In a belt-driven rotary table, a small stepper hangs from this part and slides with it to tension the belt. Measure from the motor's axis, at its front face. The motor has a 15 mm pilot 1.5 high and four M2 threads, 2.5 deep, on a 16 mm square. The housing offers a face level with the motor's, from 12 to 26 mm in front of the axis, with two M3 threads 17 in front and 7.5 above and below. The motor must slide 1.2 mm forward and 0.5 back. The space is 25.8 mm high and ends at a wall 14.5 behind the axis. Two 3.5 mm leads run along that wall, and their plugs, up to 10 mm wide, must pass. The pulley starts 3.5 mm out from the motor's face, and the belt pulls forward with 8 N, 11.7 mm out. 1,000 a year, indoors.

Everything here lies in one plane, so a laser-cut sheet of 5052-H32 does the job without tooling. At 3 mm it fits under the pulley with just under 0.5 to spare. The belt's moment is 8 × 11.7 = 94 N mm; over the 17.6 mm of height left beside the screw slots that is only about 3.5 MPa.

The outline is 35 × 24.4 mm and reaches 22.5 forward, to rest on the housing's face. Both M3 screws sit there in slots that allow 1.2 mm each way along the belt. The flat face keeps the motor's shaft square to the belt, but two slots side by side don't stop the plate from swivelling on that face, so hold it level while the screws are tightened. A 15.2 mm hole locates the motor's pilot, and four 2.4 mm holes take its screws.

At the rear, a notch 11 mm high starts 10 mm behind the axis. It lets the 10 mm plugs past and keeps the edge off the leads when the motor is slid 0.5 mm back.

The part in OpenSCAD (millimetres):

```openscad
// Motor plate.

$fn = 96;
eps = 0.01;

CLEARANCE_2 = 2.4;
CLEARANCE_3 = 3.4;
MOTOR_SCREW_PITCH = 16;
MOTOR_PILOT_D = 15;
MOTOR_HOLES = [for (u = [-1, 1], v = [-1, 1]) [u * MOTOR_SCREW_PITCH / 2, v * MOTOR_SCREW_PITCH / 2]];
PLATE_T = 3.04;
PLATE_H = 24.4;
PLATE_FRONT = -22.5;
PLATE_REAR = 12.5;
PLATE_R = 3;
PLATE_NOTCH_X = 10;  // the cables and their plugs pass here
PLATE_NOTCH_H = 11;
PLATE_NOTCH_R = 1;
PLATE_PILOT_D = MOTOR_PILOT_D + 0.2;
PLATE_SCREWS = [[-17, -7.5], [-17, 7.5]];
PLATE_SLIDE = 2.4;  // the motor slides 1.2 forward to take the belt, and up to 0.5 back to set 4 N a strand

half = PLATE_H / 2;
notch = PLATE_NOTCH_H / 2;

// The motor plate's outline, anticlockwise: x, y and corner radius.
plate_corners = [
    [PLATE_FRONT, -half, PLATE_R],
    [PLATE_REAR, -half, PLATE_R],
    [PLATE_REAR, -notch, PLATE_NOTCH_R],
    [PLATE_NOTCH_X, -notch, PLATE_NOTCH_R],
    [PLATE_NOTCH_X, notch, PLATE_NOTCH_R],
    [PLATE_REAR, notch, PLATE_NOTCH_R],
    [PLATE_REAR, half, PLATE_R],
    [PLATE_FRONT, half, PLATE_R]
];

function xy(c) = [c[0], c[1]];
function unit(v) = v / norm(v);

// Outline with every right-angled corner rounded to its own radius.
function rounded(corners, steps = $fn / 4) = let (n = len(corners)) [
    for (i = [0 : n - 1])
        let (
            p = xy(corners[i]),
            r = corners[i][2],
            u = unit(xy(corners[(i + n - 1) % n]) - p),
            v = unit(xy(corners[(i + 1) % n]) - p)
        )
        for (k = [0 : steps])
            let (a = 90 * k / steps)
            p + r * (u * (1 - sin(a)) + v * (1 - cos(a)))
];

module slot(length, d) {
    hull()
        for (x = [-length / 2, length / 2])
            translate([x, 0]) circle(d = d);
}

module hole(d) {
    translate([0, 0, -eps]) cylinder(d = d, h = PLATE_T + 2 * eps);
}

module plate() {
    difference() {
        linear_extrude(height = PLATE_T)
            difference() {
                polygon(rounded(plate_corners));
                for (p = PLATE_SCREWS)
                    translate(p) slot(PLATE_SLIDE, CLEARANCE_3);
            }
        hole(PLATE_PILOT_D);
        for (p = MOTOR_HOLES)
            translate(p) hole(CLEARANCE_2);
    }
}

plate();
```
